When a kettle is set on its base, this part carries live current from a sprung contact in the base to a strip in the kettle. It stands on the connector's axis; z = 0 is the underside of the nylon floor that holds it.

- Floor: 1.4 mm thick, hole 3.1 mm.
- Strip: 0.3 mm thick, under the floor, hole 2.3 mm; it must be clamped metal to metal.
- Silver-alloy tip: 2 mm across, 0.6 mm thick, joined on at z = 8.9. It takes the arc.
- Base post: lands on the floor. Its hole is 2.7 mm, opening to 5.3 mm over the last 1.3 mm, and it may sit 0.25 mm off centre.
- Load: up to 1.75 N down the axis, and 13 A.
- Yearly need: 1,000,000.

A round part with steps, needed by the million, suits cold heading, and brass C260 is ductile enough to upset and conducts well. The shank is 2 mm, to match the tip. That leaves 0.35 mm round it in the post's hole, more than the post's 0.25 mm shift, so the two don't rub. Its 3.1 mm² carries 13 A at about 4 A/mm².

A 3 mm seat fills the floor's hole and ends flush with the underside, so the strip bears on brass. A collar, 3.8 x 0.5 mm, stops the pin from being pushed through, and is low enough to fit inside the post's flared mouth. The 2.2 mm tail passes through the strip and is riveted to a head 3.3 mm across. The strip is thus held between head and seat, whatever the nylon does.

CAD program (CadQuery, mm):

```python
"""Live pin."""

import cadquery as cq

CUP_FLOOR_Z = 18.4
UNDER_Z = 17
LEAF_T = 0.3
PIN_D, PIN_SEAT_D, PIN_TAIL_D, PIN_COLLAR, PIN_TIP_H = 2, 3, 2.2, (3.8, 0.5), 0.6
PIN_TOP_Z = 26.5  # top of the silver-alloy tip; like the floor's two heights above, it counts from 17 mm below the floor's underside


def tail(d, grip, done):
    """Section of a rivet's shank below z = 0, upset under the grip once done."""
    r, head_r, head_h = d / 2, 0.75 * d, 0.25 * d
    if done:
        return [(0, -grip - head_h), (head_r, -grip - head_h), (head_r, -grip), (r, -grip), (r, 0)]
    end = -grip - head_h * (head_r / r) ** 2
    return [(0, end), (r, end), (r, 0)]


def pin_section(done):
    r, seat, collar = PIN_D / 2, PIN_SEAT_D / 2, PIN_COLLAR[0] / 2
    floor, top = CUP_FLOOR_Z - UNDER_Z, PIN_TOP_Z - PIN_TIP_H - UNDER_Z
    neck = floor + PIN_COLLAR[1]
    return tail(PIN_TAIL_D, LEAF_T, done) + [
        (seat, 0),
        (seat, floor),
        (collar, floor),
        (collar, neck - 0.2),
        (collar - 0.2, neck),
        (r, neck),
        (r, top),
        (0, top),
    ]


done = True
section = pin_section(done)

result = cq.Workplane("XZ").polyline(section).close().revolve(360, (0, 0, 0), (0, 1, 0))
```
